One shaft works all three poles of a 10 kV switch. A spring crank throws it from one end; a handle's crank pushes it at the other. Datum: on its axis, midway between the side plates.

- Three levers at 0 and ±230 mm, with hexagonal bores 25.5 mm across flats.
- Side plates with inner faces at ±460 mm and 32 mm holes. The shaft goes in through these; bushes of 20 mm bore follow, out to ±472.5 mm.
- Spring crank: 20 mm bore, from 472.8 to 485.5 mm. On the handle side a loose quadrant fills the same place, and the handle's crank lies from 485.8 to 498.5 mm. A 6 mm cross pin holds each crank; the two point the same way.
- M8 screws on a flat: an earth lead at 380 mm on the spring side, a position flag at 396 mm on the other.
- It turns 80°. A damper at the spring crank stops it, with up to 200 N m in the shaft.
- Quantity: 300 a year.

Levers that must stay in step are best driven by shape, so the shaft is hexagon bar, 25.4 mm across flats, over 916 mm of its length. Its corners measure 29.3 mm and pass the 32 mm holes before the bushes go in.

Both ends are turned to 19.9 mm for the 20 mm bores. The handle side is 13 mm longer, because the loose quadrant sits there inside the crank. The shoulders stop 2 mm short of the side plates, and the cranks set the end play instead.

The damper's blow decides the material. At the pin hole, 200 N m twists the 19.9 mm journal with about 180 MPa (200 000 x 9.95 / 11 100 mm⁴). S235 yields in shear at about 136 MPa; C45 bears about 200. The cross pin takes 200 / 0.0199 = 10 kN on each side.

Both 6 mm pin holes are drilled in one plane, which lines up the cranks. The M8 holes go through flats, where a lug or flag lies firmly. Zinc plating protects the steel.

CAD program (FreeCAD, mm):

```python
"""Switch shaft."""

import math

import FreeCAD as App
import Part
from FreeCAD import Vector

INCH = 25.4
FLAT_10 = 9.53
FLAT_13 = 12.7
ROLL_PIN_D = 6
CHEEK_Y = 460
CHEEK_T = FLAT_10
SHAFT_FLATS = INCH
JOURNAL = 20
JOURNAL_PLAY = 0.1
CRANK_T = FLAT_13
BUSH_FLANGE = 3
END_PLAY = 0.3
SHAFT_L = 2 * (CHEEK_Y - 2)  # between its shoulders; the cranks locate it
CRANK_Y = CHEEK_Y + CHEEK_T + BUSH_FLANGE + END_PLAY + CRANK_T  # outer faces of the spring crank and the loose quadrant
DOG_Y = CRANK_Y + END_PLAY + CRANK_T
VANE_Y = 396
SHAFT_BOND_Y = 380
SHAFT_BOND_TURN = 30


def holes(d, zs, turn):
    """Through holes across the shaft at heights zs, turned from the x axis."""
    angle = math.radians(turn)
    direction = Vector(math.cos(angle), math.sin(angle), 0)
    length = 2 * SHAFT_FLATS
    return [Part.makeCylinder(d / 2, length, Vector(0, 0, z) - direction * (length / 2), direction) for z in zs]


def hexagon(flats, z):
    radius = flats / 2 / math.cos(math.pi / 6)
    points = [
        Vector(radius * math.cos(i * math.pi / 3), radius * math.sin(i * math.pi / 3), z)
        for i in range(6)
    ]
    return Part.Face(Part.makePolygon(points + points[:1]))


SHAFT_PIN_ZS = (CRANK_T / 2 - CRANK_Y, DOG_Y - CRANK_T / 2)

shaft = Part.makeCylinder((JOURNAL - JOURNAL_PLAY) / 2, CRANK_Y + DOG_Y, Vector(0, 0, -CRANK_Y))
shaft = shaft.makeChamfer(1, [e for e in shaft.Edges if isinstance(e.Curve, Part.Circle)])
shaft = shaft.fuse(hexagon(SHAFT_FLATS, -SHAFT_L / 2).extrude(Vector(0, 0, SHAFT_L))).removeSplitter()
shaft = shaft.cut(holes(ROLL_PIN_D, SHAFT_PIN_ZS, 90))
shaft = shaft.cut(holes(8, (-SHAFT_BOND_Y, VANE_Y), SHAFT_BOND_TURN))

result = shaft
Part.show(result)
```
